- Side cover of a delivery robot's base. It hides the drive wheel and must come off sideways, alone.
- Datum: the floor under the middle of the drive axle; x outward, y to the rear.
- Fixing faces at x = 227, with M4 nuts at y = −112 and 55, z = 130.
- Floor plate edge at x = 220, z 104 to 110. The wheel's outer face is at x = 199.
- Deck plate above: underside z = 251, edge x = 212.
- Two pillars reach out to x = 172, at y = ±105.
- Front and rear panels end at x = 172.4. Their outer faces there lie at y = −218 and 200.
- A rubber edge runs under the front corner, top z = 33, outer face x = 230.
- Stay within x = 250.
- A trolley knocks it with 100 N. It is wiped with disinfectant.
- 150 a year.

A large, shallow shell at this volume suits vacuum forming: one simple tool, ABS sheet and a 3 mm wall. It is drawn sideways, only 57 mm deep, from x = 173 to 230.

The wall's inside lies on the fixing faces at x = 227. Two 5 mm holes take M4 screws from outside, so no other cover has to move.

Those screws sit low, and a knock near the top would lever the skirt inward. I therefore turn the top in as a flange that slips under the deck with 1 mm to spare. Its inner edge stops 1 mm short of the pillars, which then take the blow.

The flange falls 3 degrees outward. That is the draft for the tool, and it sheds liquid. Its outer edge is rounded to 16 mm. The plan corners are 80 mm in front and 165 mm behind, to run into the panels. The bottom, at z = 34, clears the rubber edge by 1 mm.

CAD program (CadQuery, mm):

```python
"""Left skirt."""

import math
import cadquery as cq

WALL = 3
DRAFT = 3
BASE_W, BASE_L = 460, 480
NOSE_R, FRONT_R, REAR_R = 700, 80, 165
NOSE_Y = NOSE_R - BASE_L / 2  # centre of the front's curve
SKIRT_Z0, SKIRT_Z1, SKIRT_EDGE_R = 34, 250, 16
PANEL_X = 173
SKIRT_MOUNT_Y = (-112, 55)
MOUNT_RISE = 20
MOUNT_HOLE = 5
FLOOR_Z = 104
FLOOR_T = 6
FLOOR_TOP = FLOOR_Z + FLOOR_T
DECK_Z = 251
DECK_T = 4
DECK_TOP = DECK_Z + DECK_T


def base_plan(inset):
    """The base from above: a bowed front, straight sides, a round back."""
    x, back = BASE_W / 2 - inset, BASE_L / 2 - inset
    nose_r = NOSE_R - inset
    front = NOSE_Y - math.sqrt(nose_r**2 - x**2)
    outline = (
        cq.Workplane("XY")
        .moveTo(-x, front)
        .lineTo(-x, back)
        .lineTo(x, back)
        .lineTo(x, front)
        .threePointArc((0, NOSE_Y - nose_r), (-x, front))
        .close()
    )
    return (
        cq.Sketch()
        .face(outline.val())
        .vertices(">Y")
        .fillet(REAR_R - inset)
        .reset()
        .vertices("<Y")
        .fillet(FRONT_R - inset)
        .reset()
    )


def hull(inset, past=0):
    """The base's outside, or with inset its inside. The top falls by the draft towards +x."""
    lean = math.tan(math.radians(DRAFT))
    roof = cq.Plane(origin=(PANEL_X, 0, SKIRT_Z1 - inset), xDir=(1, 0, -lean), normal=(lean, 0, 1))
    return (
        cq.Workplane("XY", origin=(0, 0, SKIRT_Z0 - past))
        .placeSketch(base_plan(inset))
        .extrude(400)
        .cut(cq.Workplane(roof).rect(2000, 2000).extrude(500))
        .faces(">Z")
        .edges()
        .fillet(SKIRT_EDGE_R - inset)
    )


SKIRT_SCREWS = [(y, FLOOR_TOP + MOUNT_RISE) for y in SKIRT_MOUNT_Y]

side_span = cq.Workplane("XY", origin=(PANEL_X, 0, 0)).box(
    BASE_W - PANEL_X, BASE_L, DECK_TOP, centered=(False, True, False)
)
screw_holes = cq.Workplane("YZ").pushPoints(SKIRT_SCREWS).circle(MOUNT_HOLE / 2).extrude(BASE_W)

result = hull(0).cut(hull(WALL, past=1)).intersect(side_span).cut(screw_holes)
```
